Job: lead the fork carriage's electric cable over the top of a forklift's rising mast.

- The cable is 8 mm round. Its two strands hang 112 mm apart, centre to centre, in line with the lifting chains beside it.
- It turns on a fixed, smooth steel shaft of 40 mm.
- Two circlips on the shaft, their inner faces 18.7 mm apart, keep it in place.
- A plate lies 70 mm above the shaft's centre.
- Cable pull up to 50 N a strand; the mast rises at 50 mm/s.
- No greasing in service, and the cable's jacket mustn't wear.
- One per truck, 300 a year.

With 100 N on the shaft and slow turning, a plain bearing is enough: 100 / (40 × 18) = 0.14 MPa. Acetal slides on smooth steel without grease and is kind to the cable's jacket, so the whole wheel is one piece of it, turned from bar. At 300 a year a mould isn't worth having.

The strands' spacing puts the cable's centre at 56 mm radius, so the groove's floor is at 52. The groove is 10 mm wide for the 8 mm cable, and its flanges rise 7 mm to a diameter of 118, which leaves 11 mm below the plate.

The bore is 40.2 mm for free running. The width of 18 mm gives 0.35 mm of play to each circlip, and the outer edges at bore and rim are chamfered 0.5.

The groove's own two edges at the rim are rounded to 1 mm. The cable has only 1 mm to each side where it runs in and out, so sharp edges could scrape its jacket. Each flange is 4 mm thick, which leaves 2.5 mm of flat rim between the round and the chamfer.

The model, in FreeCAD:

```python
"""Cable sheave. The shaft's axis, level in the truck, is z here; the origin is on it, at the middle of the wheel's width."""

import FreeCAD as App
import Part
from FreeCAD import Vector

CABLE_SHEAVE_W = 18
SHEAVE_R = 56


def across(half):
    """An outline from its half at positive second coordinate."""
    return half + [(x, -z) for x, z in half[::-1]]


w = CABLE_SHEAVE_W / 2
chamfer = 0.5
corners = across([
    (20.1, w - chamfer),
    (20.1 + chamfer, w),
    (SHEAVE_R + 3 - chamfer, w),
    (SHEAVE_R + 3, w - chamfer),
    (SHEAVE_R + 3, 5),
    (SHEAVE_R - 4, 5),
])
points = [Vector(x, 0, z) for x, z in corners]
profile = Part.Face(Part.makePolygon(points + points[:1]))
sheave = profile.revolve(Vector(0, 0, 0), Vector(0, 0, 1), 360)

# the groove's edges at the rim are round, to spare the cable's jacket
groove_edges = [
    e for e in sheave.Edges
    if isinstance(e.Curve, Part.Circle)
    and abs(e.Curve.Radius - (SHEAVE_R + 3)) < 0.01
    and abs(abs(e.Curve.Center.z) - 5) < 0.01
]
sheave = sheave.makeFillet(1, groove_edges)

result = sheave
Part.show(result)
```
